The sheet cover of a robot's head lacks two walls around the motor at its back: the rear one and the right one. Design them; they become one piece with the cover and must match its look.

Heights are from the bench, x from the head's middle, y backwards. The cover is 1.5 mm steel sheet, 88 wide outside. Its right wall ends at y = −2, its left wall at y = 65, and its top is at z = 618. A shelf below has its top at z = 513. Inside, a plate reaches x = ±42 and y = 60.

Cables come in from behind at x = −40 to −28, up to z = 579. Air fittings stand out to the right as far as x = 52, between y = 12 and 49 where they cross the wall, up to z = 554. For repairs the whole cover is lifted straight up, with cables and hoses still connected. Only hands touch it. 300 a year.

Two walls that meet at a corner are one sheet with one fold. I use 1.5 mm DC01 like the cover, so the butt welds match and can be ground flush before painting.

The right wall continues the cover's at x = 44, from y = −2 back to 65. The rear wall runs from there to x = −42.5, where it butts against the inside of the cover's left wall. Both reach from z = 517, 4 mm above the shelf, up to 618.

Because the cover lifts straight up over connected lines, each opening must be open at the bottom. The rear wall gets a window at its left end, 17.5 mm wide and up to z = 584, for the cables. The right wall gets a notch from y = 9 to 52, up to z = 557, which clears the fittings by 3 mm at the sides and top. The openings' inner corners have 4 mm radii. All of this is cut by the laser before the fold.

The part in build123d (millimetres):

```python
"""Head hood."""

from functools import cache
from build123d import *

sheet_t = 1.5
cable_window = (-25, 584)
head_w = 88
head_zs = (352, 618)
head_back, hood_back, hood_low = -2, 65, 517
inside = head_w / 2 - sheet_t
hood_notch_ys, hood_notch_top = (9, 52), 557
Z = Vector(0, 0, 1)
CUT = Mode.SUBTRACT


def outline(*corners, mode=Mode.ADD):
    """A polygon in the open sketch; a corner's third number rounds it."""
    face = Face(Wire.make_polygon([c[:2] for c in corners]))
    for c in corners:
        if len(c) > 2:
            face = face.fillet_2d(c[2], [face.vertices().sort_by_distance((*c[:2], 0))[0]])
    add(face, mode=mode)


def folded(face, t, r):
    """The corners of a sheet whose one face follows these points, with the metal on their left; r is the inside radius."""
    ways = [(Vector(b) - Vector(a)).normalized() for a, b in zip(face, face[1:])]
    near, far = [], []
    for p, a, b in zip(face, [ways[0], *ways], [*ways, ways[-1]]):
        q, turn = Vector(p) + Z.cross(a + b) * (t / (1 + a.dot(b))), a.cross(b).Z
        radii = [(), ()] if abs(turn) < 1e-6 else [(r + t,), (r,)] if turn > 0 else [(r,), (r + t,)]
        near.append((*p, *radii[0]))
        far.append((q.X, q.Y, *radii[1]))
    return near + far[::-1]


@cache
def make_head_hood():
    """Back and right side of the motor's hood; welded to the cover and ground flush."""
    half = head_w / 2
    with BuildPart() as hood:
        with BuildSketch(Plane.XY.offset(hood_low)):
            outline(*folded([(half, head_back), (half, hood_back), (-inside, hood_back)], sheet_t, sheet_t))
        extrude(amount=head_zs[1] - hood_low)
        with BuildSketch(Plane.XZ.offset(-hood_back)):              # the cables' way in
            outline((-half, hood_low - 1), (cable_window[0], hood_low - 1), (*cable_window, 4), (-half, cable_window[1]))
        extrude(amount=sheet_t, mode=CUT)
        with BuildSketch(Plane.YZ.offset(half)):                    # the air fittings stand out here, so the cover lifts off with the hoses on
            outline((hood_notch_ys[0], hood_low - 1), (hood_notch_ys[1], hood_low - 1), (hood_notch_ys[1], hood_notch_top, 4), (hood_notch_ys[0], hood_notch_top, 4))
        extrude(amount=-sheet_t, mode=CUT)
    return hood.part


result = make_head_hood()
```
